- Closes the top of a slide-in battery case for a small drone.
- Datum: middle of the case's front, at its underside; y to the tail, z up.
- Lower half: 34 x 80 mm outside, 2 mm corners, 1.0 mm walls, rim at z 9.8 with an inner rebate 0.5 mm deep. Two openings in the middle of its end walls reach up to the rim and must stay free: 12.8 mm wide there for the socket in front, 9.8 mm for the charger's USB-C inlet behind. Holes for 1.7 x 6 mm screws from below at x ±12, y 3.9 and 71.5. The front towers end at z 6.4; so does the top of the charger board that lies on the rear ones.
- Contents: cell up to z 13.3, which may swell a little; socket under the rim at y 0 to 6, which must not lift; charger at y 65 to 79, giving off 0.3 W, with a lamp at (9.2, 76.4).
- Bay: ends at y 74.8. Its roof comes down to z 16.15 only in ribs at x ±10 and ±13.5 and in a bar across the mouth, from y 73.7; between them the space over the charger is open. Behind the bay the case stands free, and two fingers pull it out.
- 0 to 40 °C, dry.
- At least 100,000 a year.

Between the cell at 13.3 and the roof's ribs at 16.15, I set the outside at z 16 and the wall at 1.0 mm. The cell keeps 1.7 mm to swell into, and the case slides with 0.15 mm over it.

Four 3.8 mm bosses hang down to z 6.4. The front ones meet their towers, and the rear ones press the charger board onto its own, so the board needs no screws of its own. Pilot holes 6 mm deep take the screws. A thin tongue drops into the rebate and lines up the two halves. One rib at the front, 1.0 mm thick, ends at the rim and holds the socket down.

Five slots over the charger let its heat out, and a 1.5 mm hole shows the lamp. For the fingers there is a ridge, 0.8 mm high, at y 78.4: behind the bay, so it never meets the roof.

It is moulded in ABS. Every feature draws straight up or down, so two plates are enough.

The model, in FreeCAD:

```python
"""Battery lid."""

import math
import FreeCAD as App
import Part
from FreeCAD import Vector

WALL, THIN, RIB_DRAFT = 1.1, 1.0, 0.6
COVE = WALL / 2
SHUT_DRAFT = 3  # lean of a window's edges, along which core and cavity shut
BOSS_D = 3.8
PILOT_D = 1.35
SIDES = (-1, 1)
SLOT_W = 1.2
PACK_W = 34
PACK_L = 80
PACK_H = 16
PACK_SEAM = 9.8
PACK_SCREWS = [(12, 3.9), (12, 71.5)]  # the rear pair also holds the charger
STEP_W = 0.5
STEP_H = 0.5
LATCH_W = 16
GRIP_Y = 78.4
GRIP_H = 0.8
CHARGER_Z = 5.6
CHARGER_T = 0.8
CHARGE_LAMP, PACK_VENT_X, PACK_VENT_Y = (9.2, 76.4), range(-6, 7, 3), (62, 72)
USB_W, USB_H = 9.4, 3.4  # opening for a USB-C receptacle
SOCKET_SIZE = (12, 6, 7)


def tan(degrees):
    return math.tan(math.radians(degrees))


def outline(plan, inset=0.0, z=0.0):
    """The rectangle (x0, x1, y0, y1, corner radius), drawn in by inset, at height z."""
    x0, x1, y0, y1, r = plan
    x0, x1, y0, y1 = x0 + inset, x1 - inset, y0 + inset, y1 - inset
    if not r:
        return Part.makePolygon([Vector(x1, y0, z), Vector(x1, y1, z), Vector(x0, y1, z), Vector(x0, y0, z), Vector(x1, y0, z)])
    r = max(r - inset, 0.2)
    m = r * (1 - math.sqrt(0.5))
    return Part.Wire([
        Part.Arc(Vector(x1 - r, y0, z), Vector(x1 - m, y0 + m, z), Vector(x1, y0 + r, z)).toShape(),
        Part.LineSegment(Vector(x1, y0 + r, z), Vector(x1, y1 - r, z)).toShape(),
        Part.Arc(Vector(x1, y1 - r, z), Vector(x1 - m, y1 - m, z), Vector(x1 - r, y1, z)).toShape(),
        Part.LineSegment(Vector(x1 - r, y1, z), Vector(x0 + r, y1, z)).toShape(),
        Part.Arc(Vector(x0 + r, y1, z), Vector(x0 + m, y1 - m, z), Vector(x0, y1 - r, z)).toShape(),
        Part.LineSegment(Vector(x0, y1 - r, z), Vector(x0, y0 + r, z)).toShape(),
        Part.Arc(Vector(x0, y0 + r, z), Vector(x0 + m, y0 + m, z), Vector(x0 + r, y0, z)).toShape(),
        Part.LineSegment(Vector(x0 + r, y0, z), Vector(x1 - r, y0, z)).toShape(),
    ])


def slab(plan, z0, z1, inset=0.0):
    return Part.Face(outline(plan, inset, z0)).extrude(Vector(0, 0, z1 - z0))


def tapered(plan, z0, z1, inset=0.0, draft=RIB_DRAFT):
    """A drafted prism that has the plan's size at z0 and narrows toward z1."""
    return Part.makeLoft([outline(plan, inset, z0), outline(plan, inset + abs(z1 - z0) * tan(draft), z1)], True, True)


def rib(plan, z0, z1, draft=RIB_DRAFT):
    """A drafted prism that has the plan's size at its tip z1."""
    return tapered(plan, z0, z1, -abs(z1 - z0) * tan(draft), draft)


def level(shape, z):
    """The edges that lie at height z."""
    return [e for e in shape.Edges if abs(e.CenterOfMass.z - z) < 0.01]


def post(x, y, d, z0, z1, draft=RIB_DRAFT):
    """A drafted boss or core pin of diameter d at its tip z1."""
    h = abs(z1 - z0)
    return Part.makeCone(d / 2 + h * tan(draft), d / 2, h, Vector(x, y, z0), Vector(0, 0, z1 - z0))


def lead_in(x, y, d, z, size):
    """The chamfer at the mouth z of a hole that runs upward."""
    return Part.makeCone(d / 2 + size + 0.1, d / 2 - 0.1, size + 0.2, Vector(x, y, z - 0.1))


def pilot(x, y, z, depth):
    """Cored hole for a thread-forming screw, with its lead-in."""
    return post(x, y, PILOT_D - 0.05, z - 0.05, z + depth).fuse(lead_in(x, y, PILOT_D, z, 0.2))


PACK_PLAN = (-PACK_W / 2, PACK_W / 2, 0, PACK_L, 2)
PACK_TOWERS = [(side * x, y) for x, y in PACK_SCREWS for side in SIDES]


def pack_form():
    """The lid, with the room inside it taken out."""
    half = tapered(PACK_PLAN, PACK_SEAM, PACK_H)
    half = half.makeChamfer(0.5, level(half, PACK_H))
    room = tapered(PACK_PLAN, PACK_SEAM - THIN, PACK_H - THIN, THIN)
    room = room.makeFillet(COVE, level(room, PACK_H - THIN))
    return half.cut(room)


def pack_notches():
    half = SOCKET_SIZE[0] / 2 + 0.05
    return [rib((-half, half, -2, THIN + 0.5, 0), PACK_SEAM + 2, PACK_SEAM - SOCKET_SIZE[2], SHUT_DRAFT),
            rib((-USB_W / 2, USB_W / 2, PACK_L - THIN - 0.5, PACK_L + 2, 0), PACK_SEAM + 2, PACK_SEAM - USB_H - 0.1, SHUT_DRAFT)]


def pack_step(play):
    """The seam is stepped: the lid's tongue lies in a rebate of the tray."""
    tongue = slab(PACK_PLAN, PACK_SEAM - STEP_H + play, PACK_SEAM + 0.1, STEP_W + play)
    return tongue.cut(slab(PACK_PLAN, 0, PACK_H, THIN))


def make_battery_lid():
    lid = pack_form()
    step = pack_step(0.1)
    for notch in pack_notches():
        step = step.cut(notch)
    lid = lid.fuse(step).removeSplitter()
    for x, y in PACK_TOWERS:
        lid = lid.fuse(post(x, y, BOSS_D, PACK_H - THIN + 0.3, CHARGER_Z + CHARGER_T))
    for x, y in PACK_TOWERS:
        lid = lid.cut(pilot(x, y, CHARGER_Z + CHARGER_T, 6))
    lid = lid.fuse(rib((-THIN / 2, THIN / 2, THIN / 2, SOCKET_SIZE[1], 0), PACK_H - THIN + 0.3, PACK_SEAM))  # keeps the socket on its lands
    lid = lid.fuse(tapered((-LATCH_W / 2, LATCH_W / 2, GRIP_Y - SLOT_W / 2, GRIP_Y + SLOT_W / 2, 0.5), PACK_H - 0.2, PACK_H + GRIP_H, draft=5))
    for x in PACK_VENT_X:  # over the charger
        lid = lid.cut(slab((x - SLOT_W / 2, x + SLOT_W / 2, *PACK_VENT_Y, 0.5), PACK_H - 2, PACK_H + 1))
    lid = lid.cut(Part.makeCylinder(1.5 / 2, 3, Vector(*CHARGE_LAMP, PACK_H - 2)))
    return lid.removeSplitter()


result = make_battery_lid()
Part.show(result)
```
